Two upright walls, 160 mm apart, form a robot's frame; twenty a year. In mm aft and up from a 20 mm cross shaft (up to 1.4 kN per wall), each joins cross bars at height -42.5, aft -155, -28, 60 and 228, and at 132.5, aft -185, -95, 34 and 216, by two M5 screws 5 mm either side. Pivot bars at (-150, 45.8) and (-150, 83) have an M5 screw and a 6 mm dowel 5 mm either side, the dowel aft below and forward above, with up to 2.6 kN. M6 stops sit at (±35.9, 43), 20 mm buffer tubes at (-129.5, 122.5) and (194.5, 94.5), and an encoder's M3 screws at (±9, 39.6), its lead between. A 20 mm thick lever swings through at (-150, 64.4), limited to 37.5 mm either way. Moving cables cross near (-37, 8), (65, 0) and (35, 80). Where they slide over the wall's edge, 60 mm of nylon edging is glued on, with its middle at (34, 120) and (77, -22).

Nearly everything here is a hole in one plane, so the wall is a flat laser-cut plate of 4 mm 5052, and only the seats of the shaft and the dowels are reamed. Left and right are the same part.

The dowels set the thickness. With a 0.5 mm lead-in, 3.5 mm bears: 2,600 / (6 x 3.5) = 124 MPa, against about 190 MPa yield. The shaft's 1.4 kN gives 1,400 / (20 x 3.5) = 20 MPa.

The outline is 447 x 190 mm, just enough to hold all the bars, with its lower front corner cut off. The lever passes a window 75 mm long and 23 mm high, whose ends stop it.

The cables get large windows with 8 mm corners: 42 x 50 mm in front, 86 x 50 mm behind and 162 x 62 mm above, so they can move as the legs swing. The other windows save weight.

The part in build123d (millimetres):

```python
"""Side plate. x runs aft and y up, with the cross shaft's centre at (0, 300)."""

import math
from build123d import *

PIVOT_Z = 300  # height of the rocker axis and of the leg pivots
ROCKER_SWING = 20  # degrees each way
LEG_X = 150
LEG_T = 20
LEG_OUT = LEG_X + LEG_T / 2
FORK = LEG_T + 2.2  # between the cheeks of every pivot: leg, two bush flanges and play
ROCKER_BEARING = (20, 42, 12)  # 6004
LEVER_L = 82
LEVER_W = 22
STOP_RADIUS = 56
STOP_D = 16
STOP_ANGLE = ROCKER_SWING + math.degrees(math.asin((LEVER_W + STOP_D) / 2 / STOP_RADIUS))
BALL_W, WASHER_T = 12, 1.6  # M8 rod end, ISO 12240-4, and its washer
TIE_Z = PIVOT_Z + LEVER_L
DIFF_Y = -150
DIFF_Z = TIE_Z - BALL_W / 2 - WASHER_T - LEG_T / 2
DIFF_SWEEP = 37.5  # half the bar's window: its ends stop the rockers at 21 degrees, before the rubbers overload their posts
PIVOT_DOWEL = (6, 16, 12)  # they take the lock's load from the pivot bars to the side plates: diameter, length, depth in the bar
BUFFERS = [(-129.5, 422.5), (194.5, 394.5)]  # where rocker and leg add up, the horn meets a buffer before the leg meets the hull
BUFFER_TUBE = (20, 16, 2 * LEG_OUT + 4)
SIDE_T = 4
FRAME_LOW, FRAME_TOP = 250, 440
BAR_H = 15
BAR_SCREW_PITCH = 10
LOW_BARS, TOP_BARS = (-155, -28, 60, 228), (-185, -95, 34, 216)
SIDE_OUTLINE = [(-170, FRAME_LOW, 6), (244, FRAME_LOW, 6), (244, FRAME_TOP, 6), (-203, FRAME_TOP, 6), (-203, 298, 20)]
LEAD_WINDOW, LOOP_WINDOW = (-42, 358, 120, 420), (34, 278, 120, 328)  # for the actuators' leads, and for the rear motor's cable
SIDE_WINDOWS = [(-160, 275, -84, 310), (-70, 278, -28, 328), (-104, 340, -54, 414), (-192, 396, -150, 418), LEAD_WINDOW, LOOP_WINDOW, (134, 278, 228, 365), (134, 378, 174, 418)]
CLEARANCE = {3: 3.4, 4: 4.5, 5: 5.5, 6: 6.6, 8: 9}  # ISO 273, medium
LEAD_IN = 0.5
UP = (Align.CENTER, Align.CENTER, Align.MIN)


def sin(degrees):
    return math.sin(math.radians(degrees))


def cos(degrees):
    return math.cos(math.radians(degrees))


def outline(corners):
    """A flat face through corners (x, y) or (x, y, radius)."""
    with BuildSketch() as sketch:
        with BuildLine():
            Polyline(*[corner[:2] for corner in corners], close=True)
        make_face()
        for x, y, *radius in corners:
            if radius and radius[0]:
                fillet(sketch.vertices().sort_by_distance((x, y, 0))[0], radius[0])
    return sketch.sketch


def window(y0, z0, y1, z1, radius=8):
    return outline([(y0, z0, radius), (y1, z0, radius), (y1, z1, radius), (y0, z1, radius)])


def turned(profile):
    """A profile of (radius, z) revolved about Z."""
    with BuildPart() as part:
        with BuildSketch(Plane.XZ):
            Polygon(*profile, align=None)
        revolve(axis=Axis.Z)
    return part.part


def mouth(diameter):
    """The room of a seat's lead-in chamfer, from z = 0 down."""
    return turned([(0, 0), (diameter / 2 + LEAD_IN, 0), (diameter / 2, -LEAD_IN), (0, -LEAD_IN)])


STOPS_AT = [(side * STOP_RADIUS * sin(STOP_ANGLE), PIVOT_Z + STOP_RADIUS * cos(STOP_ANGLE)) for side in (-1, 1)]
PIVOT_SCREWS, PIVOT_DOWELS = ([(DIFF_Y + way * side * BAR_SCREW_PITCH / 2, DIFF_Z + side * (FORK + BAR_H) / 2) for side in (-1, 1)] for way in (1, -1))
CROSS_BARS = [(y, FRAME_LOW + BAR_H / 2) for y in LOW_BARS] + [(y, FRAME_TOP - BAR_H / 2) for y in TOP_BARS]
BAR_SCREWS = [(y + side * BAR_SCREW_PITCH / 2, z) for y, z in CROSS_BARS for side in (-1, 1)] + PIVOT_SCREWS
READER = (26, 14, 21)
READER_PITCH = 18
RING_D = 64
READER_Z = PIVOT_Z + RING_D / 2 + 0.6 + READER[1] / 2
READER_SCREWS = [(side * READER_PITCH / 2, READER_Z) for side in (-1, 1)]
SIDE_HOLES = {"shaft seat": (ROCKER_BEARING[0], [(0, PIVOT_Z)]), "dowel seat": (PIVOT_DOWEL[0] + 0.03, PIVOT_DOWELS), "bars": (CLEARANCE[5], BAR_SCREWS), "stops": (CLEARANCE[6], STOPS_AT),
              "buffers": (BUFFER_TUBE[0] + 0.3, BUFFERS), "reader": (CLEARANCE[3], READER_SCREWS), "cable": (6, [(0, READER_Z)])}


def side_outline():
    sweep = window(DIFF_Y - DIFF_SWEEP, DIFF_Z - LEG_T / 2 - 1.5, DIFF_Y + DIFF_SWEEP, DIFF_Z + LEG_T / 2 + 1.5, 1)
    return outline(SIDE_OUTLINE) - [window(*corners) for corners in SIDE_WINDOWS] - sweep


shape = side_outline()
thickness = SIDE_T
holes = SIDE_HOLES
both_ways = False

lead_ins = [(mouth(diameter), centres) for name, (diameter, centres) in holes.items() if name.endswith("seat")]
with BuildPart() as plate:
    extrude(shape, thickness)
    for diameter, centres in holes.values():
        with Locations(*centres):
            Cylinder(diameter / 2, thickness, align=UP, mode=Mode.SUBTRACT)
    for lead_in, centres in lead_ins:
        with Locations(*[Pos(*centre, thickness) for centre in centres], *[Pos(centre) * Rot(180, 0, 0) for centre in centres if both_ways]):
            add(lead_in, mode=Mode.SUBTRACT)

result = plate.part
```
